The rear of a rising tower shell has to be closed, yet open up for service.

Heights are above the floor with the shell lowered; widths are from the centre plane.

- The shell's side walls end in flat rear edges, from 410 to 455 mm either side, with M6 threads at 430 mm and heights of 750, 950 and 1,150 mm.
- The roof's rear edge ends at 1,182 mm.
- A fixed wall behind carries controls that stand out beyond the shell and reach up to 675 mm. Leave 25 mm for fingers, even when the shell overruns downward by 8 mm.
- When the shell has risen 500 mm, the screws of a hatch in the fixed wall must be free. The upper heads reach 1,214 mm.
- The fixed wall ends at 1,235 mm; no gap may open above it.
- One person removes the part. 20 a year.

The lower edge is the real decision. At full lift it must pass the hatch screws at 1,214 mm but stay below the fixed wall's top at 1,235 mm. Lowered, that means 714 to 735 mm. I choose 715 mm, which bares the screws and leaves 20 mm of overlap. The controls below are then 40 mm away, or 32 mm after overrun.

The rest follows from a flat sheet lying on the shell's rear edges. It is 898 mm wide, 6 mm inside the shell at each side, and ends 2 mm under the roof's edge. Laser-cut 2 mm DC01 is stiff enough with three screws down each side. At 898 × 465 × 2 mm it weighs 6.6 kg, which one person can hold while undoing the last screw. Holes of 6.6 mm give the M6 screws play.

CAD program (build123d, mm):

```python
"""Back panel."""

from build123d import *

SHEET = 3
THIN = 2
CLEAR = {3: 3.4, 4: 4.5, 5: 5.5, 6: 6.6, 8: 9, 10: 11, 12: 13.5, 16: 17.5}
SIDES = (1, -1)  # right, left
BACK = (0, 1, 0)
TOWER_HALF = 455
NICHE_FOOT = (395, 1185)
NICHE_Z = NICHE_FOOT[1] - SHEET
BACK_PANEL_Z = 715
BACK_SCREW_X = 430
BACK_SCREW_Z = (750, 950, 1150)


def outline(*corners):
    """A closed sketch through corners (x, y), or (x, y, radius) where they are rounded."""
    if sum(a[0] * b[1] - a[1] * b[0] for a, b in zip(corners, corners[1:] + corners[:1])) < 0:
        corners = corners[::-1]
    with BuildSketch() as sketch:
        Polygon(*[c[:2] for c in corners], align=None)
        for c in corners:
            if len(c) > 2:
                fillet(sketch.vertices().sort_by_distance((c[0], c[1], 0))[0], c[2])
    return sketch.sketch


def oblong(x0, x1, y0, y1, r=0):
    return outline(*[(x, y, r) if r else (x, y) for x, y in ((x0, y0), (x1, y0), (x1, y1), (x0, y1))])


def at(point, way, x_dir=None):
    """The place at point whose z axis is way."""
    return Location(Plane(point, x_dir=x_dir, z_dir=way))


def rods(points, way, d, length, mode=Mode.ADD):
    with Locations(*[at(p, way) for p in points]):
        Cylinder(d / 2, length, align=(Align.CENTER, Align.CENTER, Align.MIN), mode=mode)


def holes(points, way, d, depth):
    rods(points, way, d, depth, Mode.SUBTRACT)


with BuildPart() as p:
    extrude(Plane.XZ * oblong(-TOWER_HALF + 6, TOWER_HALF - 6, BACK_PANEL_Z, NICHE_Z - 2, 6), -THIN)
    holes([(s * BACK_SCREW_X, 0, z) for s in SIDES for z in BACK_SCREW_Z], BACK, CLEAR[6], THIN)

result = p.part
```
